A lift actuator on a mower's frame is held at its rear end between two upright lugs, and we need 4,800 lugs a year. The actuator's end is 20 mm wide and turns on an 8 mm pin, 33 mm above the steel frame's top edge. That edge is 4 mm wide under one lug; the other stands on a tube.

The actuator lies almost level and nods by about 7 degrees. Its screw can hold 4,000 N along its length, so allow 2,000 N for each lug, in the lug's own plane. The actuator's gear housing is wider than the pair of lugs. It begins 16 mm ahead of the pin and hangs 19 mm below it, so nothing may reach that far forward. The place is open to rain and grass.

With 2,000 N pulling at 33 mm above the weld, the base is the critical section. A flat lug in the plane of the load resists that on its width, so thin plate is enough: 4 mm S235, laser cut and welded on, which also matches the 4 mm edge beneath one lug.

The gear housing allows less than 16 mm ahead of the pin, so I make the base 30 mm wide, 15 mm each way. Its corners are rounded by 1 mm, so 28 mm of it stands on the frame. The bending stress there is 2,000 × 33 / (4 × 28² / 6) = 126 MPa, a little over half of the 235 MPa yield, which leaves a factor of 1.9.

From the base the sides run straight to a head of 11 mm radius round the pin, which keeps metal where the moment is. The hole is 8.6 mm. The extra 0.6 mm takes up the cut, the welding jig and the coat, so that the pin still passes both lugs.

CAD program (build123d, mm):

```python
"""Actuator lug. The pin's axis is at the origin; the base, on the frame's top edge, is at z = -33."""

import math
from build123d import *

THICK = 4
LEVER = 8
CUT_PLAY = 0.6
RAIL_TOP = 350
ANCHOR = (-72, 383)


def band(*circles):
    """The outline drawn taut round circles (x, y, r), listed anticlockwise; a negative r is a hollow corner."""
    runs = []
    for (x0, y0, r0), (x1, y1, r1) in zip(circles, circles[1:] + circles[:1]):
        a = math.atan2(y1 - y0, x1 - x0) - math.acos((r0 - r1) / math.hypot(x1 - x0, y1 - y0))
        c, s = math.cos(a), math.sin(a)
        runs.append(((x0 + r0 * c, y0 + r0 * s), (x1 + r1 * c, y1 + r1 * s), (-s, c)))
    with BuildSketch() as sketch:
        with BuildLine():
            for (start, end, way), following in zip(runs, runs[1:] + runs[:1]):
                Line(start, end)
                TangentArc(end, following[0], tangent=way)
        make_face()
    return sketch.sketch


def lever(outline, holes, t=LEVER):
    """A flat lever across x, with holes (y, z, diameter)."""
    with BuildPart() as plate:
        with BuildSketch(Plane.YZ):
            add(outline)
            for y, z, d in holes:
                with Locations((y, z)):
                    Circle(d / 2, mode=Mode.SUBTRACT)
        extrude(amount=t / 2, both=True)
    return plate.part


height = ANCHOR[1] - RAIL_TOP
base = 30
r = 11
hole = 8 + CUT_PLAY
t = THICK

result = lever(band((-base / 2 + 1, 1 - height, 1), (base / 2 - 1, 1 - height, 1), (0, 0, r)), [(0, 0, hole)], t)
```
